In a robot's claw a small gear motor turns a pinion that drives a jaw's gear. The pinion's outer end needs a bearing, because the teeth push it sideways and the motor's own bearing should not take that alone.

Datum: the pinion's axis, and the face of the plate that carries the motor.

- The pinion ends in a journal for a flanged plain bush, 12 × 14 × 6 mm. The journal's end lies 20.5 mm above the plate.
- The gears' faces end 14 mm above the plate. The jaw gear's axis lies at (40.3, -23.3), and its tip radius is 34.5.
- Threads M4 in the plate at (-24.7, 3.8) and (17.3, 10.8), with spacers 15 mm high.
- A cover's inside lies 23 mm above the plate.
- Tooth load: up to 236 N, from 3 N m at the pinion.
- Must come off to change the gears.

4 a year.

A flat plate across the two spacers puts a bearing right beyond the teeth. It lies 1 mm above the gears. At 5 mm thick it matches the length of the bush's sleeve, and its top stays 3 mm under the cover.

The bush spreads 236 N over about 12 × 5.5 mm, or 3.6 MPa. Its seat is reamed to 14 mm, since it sets the pinion's running centre. The two screw holes are 4.5 mm for M4, so the bridge can settle on the pinion before it is tightened.

The outline is a rounded patch, 56 × 31 mm, drawn just round the three holes. The bush lies about 8 mm off the line between the screws, so the plate widens on that side.

I cut it by laser from 6061-T6 and drill the holes afterwards. No face needs milling.

CAD program (build123d, mm):

```python
"""Pinion bridge. Carries the pinion's outer end, and so keeps the teeth's side load off the gear motor's bearing.

The origin lies elsewhere in the claw: the pinion's axis is at CLAW_MOTOR_AT, (34.7, 56.3), and the face of the motor's plate at z = 105.
"""

import math
from types import SimpleNamespace
from build123d import *

CLEAR = {3: 3.4, 4: 4.5, 5: 5.5, 6: 6.6, 8: 9}
PALM_Z = 100
PALM_T = 5
MODULE = 1.5
GEAR_TEETH = 44
PINION_TEETH = 18
JAW_X, JAW_Y = 75, MODULE * GEAR_TEETH / 2
CLAW_MOTOR_ANGLE, CLAW_MOTOR_WAY = 150, MODULE * (GEAR_TEETH + PINION_TEETH) / 2
CLAW_MOTOR_AT = (JAW_X + CLAW_MOTOR_WAY * math.cos(math.radians(CLAW_MOTOR_ANGLE)), JAW_Y + CLAW_MOTOR_WAY * math.sin(math.radians(CLAW_MOTOR_ANGLE)))
PINION_BUSH = SimpleNamespace(bore=12, outer=14, long=6, flange=20, flange_t=1)
BRIDGE_POSTS, BRIDGE_SPACER = ((10, 60), (52, 67)), 15
UP = (Align.CENTER, Align.CENTER, Align.MIN)


def rounds(points, d, low, high, mode=Mode.ADD, on=Plane.XY):
    """Cylinders from low to high over a plane."""
    with Locations(*[on.location * Pos(x, y, min(low, high)) for x, y in points]):
        Cylinder(d / 2, abs(high - low), align=UP, mode=mode)


def holes(points, d, low, high, on=Plane.XY):
    rounds(points, d, low, high, Mode.SUBTRACT, on)


def outline(points, radius=0, inset=0, on=Plane.XY):
    """A polygon, with rounded corners or drawn in by a wall's thickness."""
    with BuildSketch(on) as sketch:
        area = sum(a[0] * b[1] - b[0] * a[1] for a, b in zip(points, [*points[1:], points[0]]))
        Polygon(*(points if area > 0 else points[::-1]), align=None)
        if radius:
            fillet(sketch.vertices(), radius)
        if inset:
            offset(amount=-inset, kind=Kind.INTERSECTION)
    return sketch.sketch


BRIDGE_Z = PALM_Z + PALM_T + BRIDGE_SPACER

(x0, y0), (x1, y1), (x, y) = *BRIDGE_POSTS, CLAW_MOTOR_AT
shape = [(x0 - 7, y0 + 7), (x0 - 7, y0 - 7), (x - 6, y - 13), (x + 11, y - 13), (x1 + 7, y1 - 5), (x1 + 7, y1 + 7), (x - 6, y1 + 7)]
with BuildPart() as bridge:
    extrude(outline(shape, 5, on=Plane.XY.offset(BRIDGE_Z)), amount=PALM_T)
    holes([CLAW_MOTOR_AT], PINION_BUSH.outer, BRIDGE_Z, BRIDGE_Z + PALM_T)
    holes(BRIDGE_POSTS, CLEAR[4], BRIDGE_Z, BRIDGE_Z + PALM_T)

result = bridge.part
```
